A lift column's motor and wiring sit behind a removable cover, which also carries the column's fittings. Positions are across from the column's middle and up from its underside.
- Six posts with M6 threads end in one plane, at ±131 across and 45, 267 and 495 mm up.
- The motor's plate comes within 12.5 mm of that plane, up to 602 mm high. Its slots let it slide 3 mm forward or back from there, but its belt, 355 mm round, is tight before the plate is 1 mm forward.
- The column's lid, its top at 667 mm, begins 98.5 mm behind the plane.
- A fixed cheek's inner face stands at +148. It holds the conduit and must stay when the cover comes off. A 2 mm cheek, its outer face at −150, will be welded to this part.
- Carried outside: oil pump, 2.7 kg full, two M5 at −100 and 12, 555 up; distributor, 0.4 kg, M4 at 89, 302 and 370 up; pendant hook, 1.2 kg, M4 at 3, 78 and 138 up.
- On top: a signal light with an M16 stem at 55, 63 mm behind the plane.
- 60 a year.

About 4.5 kg hangs on this cover, so 2 mm DC01 on six M6 screws is enough. I cut it by laser with every hole in place and bend it twice: an upright front, a slope that leans back 28 mm over the last 100 mm, and a flat top for the light.

The front's inner face lies on the ends of the posts. At the motor's plate the slope still leaves about 2.5 mm, and 1.5 mm with the plate 1 mm forward. The slots' full 3 mm would close the gap, but the belt would have to stretch by 6 mm in 355 for that, and it cannot. The top ends 1 mm ahead of the lid, and the lower edge stays 1 mm above the column's underside, so the cover never touches what the column stands on.

Sideways it runs from −148, where its own cheek is welded on, to 147.5. That half millimetre lets it slide off past the fixed cheek with the conduit undisturbed. The light's stem gets a 16.5 mm hole; the rest are ordinary clearance holes.

The model, in build123d:

```python
"""Front cover.

x = 0 is the column's middle, z = 0 its underside, and the posts end at y = -190.
Heights such as COVER_BOLT_Z and COL_TOP count from the floor, 605 mm below the underside.
"""

import math
from build123d import *

CLEAR = {3: 3.4, 4: 4.5, 5: 5.5, 6: 6.6, 8: 9, 10: 11}  # ISO 273 medium
SHEET = 2
DECK_Z = 520
SEAM = 0.5
RV_H = 50
ADAPTER_T = 15
RV_Z = DECK_Z + ADAPTER_T
TABLE_T = 20
TABLE_Z = RV_Z + RV_H
COL_W, COL_Z, COL_TOP = 300, TABLE_Z + TABLE_T, 1272
COVER_Y = -192
WEB_Y = -92
SLOPE_Z, SLOPE_Y = 1172, -164
COL_GAP = 1
COVER_BOLT_X = 131
COVER_BOLT_Z = (650, 872, 1100)
LIGHT_AT = (55, -127)
LIGHT_STUD = 16
PUMP_AT = (-44, 1133)
PUMP_BOLTS = 112
PUMP_BOLT_Z = 27
DISTRIBUTOR_AT = (89, 941)
DISTRIBUTOR_BOLTS = 68
PENDANT_AT = (3, 728)
HANGER_BOLT_Z = (-45, 15)
UP, DOWN, FRONT, REAR, LEFT, RIGHT = (0, 0, 1), (0, 0, -1), (0, -1, 0), (0, 1, 0), (-1, 0, 0), (1, 0, 0)
ACROSS = {UP: RIGHT, DOWN: RIGHT, FRONT: RIGHT, REAR: LEFT, RIGHT: REAR, LEFT: FRONT}
BOTH = (-1, 1)


def at(x, y, z, way=UP, turn=0):
    """A place whose z points along way; on a wall its y points up."""
    return Location(Plane((x, y, z), x_dir=ACROSS[way], z_dir=way)) * Rot(0, 0, turn)


def turned(profile):
    """The solid that a closed outline of (radius, z) sweeps about z."""
    return Solid.revolve(Face(Wire.make_polygon([(r, 0, z) for r, z in profile])), 360, Axis.Z)


def drill_point(d, depth):
    return [(d / 2, -depth), (0, -depth - d / 2 / math.tan(math.radians(59)))]


class Drilled(BasePartObject):
    """A hole down from each place, with a counterbore (diameter, depth) or a 90 degree mouth."""

    def __init__(self, d, depth, blind=False, seat=None, mouth=0):
        top = [(seat[0] / 2, 0), (seat[0] / 2, -seat[1]), (d / 2, -seat[1])] if seat else [(mouth / 2, 0), (d / 2, (d - mouth) / 2)] if mouth else [(d / 2, 0)]
        super().__init__(turned([(0, 0), *top, *(drill_point(d, depth) if blind else [(d / 2, -depth), (0, -depth)])]), mode=Mode.SUBTRACT)


def strip(points, t):
    """The section of a bent sheet: its metal lies left of the line through the points."""
    outer = [Vector(*p) for p in points]
    ways = [(b - a).normalized() for a, b in zip(outer, outer[1:])]
    lefts = [Vector(-w.Y, w.X) for w in ways]
    inner = [outer[0] + lefts[0] * t, *(p + (a + b) * (t / (1 + a.dot(b))) for p, a, b in zip(outer[1:], lefts, lefts[1:])), outer[-1] + lefts[-1] * t]
    with BuildSketch() as section:
        Polygon(*outer, *inner[::-1], align=None)
        for p, q, a, b in zip(outer[1:], inner[1:], ways, ways[1:]):
            wide, tight = (p, q) if a.cross(b).Z > 0 else (q, p)
            fillet(section.vertices().sort_by_distance(wide)[0], 2 * t)
            fillet(section.vertices().sort_by_distance(tight)[0], t)
    return section.sketch


COVER_POSTS = [(s * COVER_BOLT_X, z) for s in BOTH for z in COVER_BOLT_Z]
COVER_LINE = [(WEB_Y - SEAM, COL_TOP - COL_Z), (SLOPE_Y, COL_TOP - COL_Z), (COVER_Y, SLOPE_Z - COL_Z), (COVER_Y, COL_GAP)]

with BuildPart() as cover:
    extrude(Plane.YZ.offset(SHEET - COL_W / 2) * strip(COVER_LINE, SHEET), amount=COL_W - 2 * SHEET - SEAM)
    with Locations(at(0, COVER_Y, -COL_Z, FRONT)):
        with Locations(*COVER_POSTS):
            Drilled(CLEAR[6], SHEET)
        with Locations(*[(PUMP_AT[0] + s * PUMP_BOLTS / 2, PUMP_AT[1] + PUMP_BOLT_Z) for s in BOTH]):
            Drilled(CLEAR[5], SHEET)
        with Locations(*[(DISTRIBUTOR_AT[0], DISTRIBUTOR_AT[1] + s * DISTRIBUTOR_BOLTS / 2) for s in BOTH]):
            Drilled(CLEAR[4], SHEET)
        with Locations(*[(PENDANT_AT[0], PENDANT_AT[1] + z) for z in HANGER_BOLT_Z]):
            Drilled(CLEAR[4], SHEET)
    with Locations((*LIGHT_AT, COL_TOP - COL_Z)):
        Drilled(LIGHT_STUD + 0.5, SHEET)

result = cover.part
```
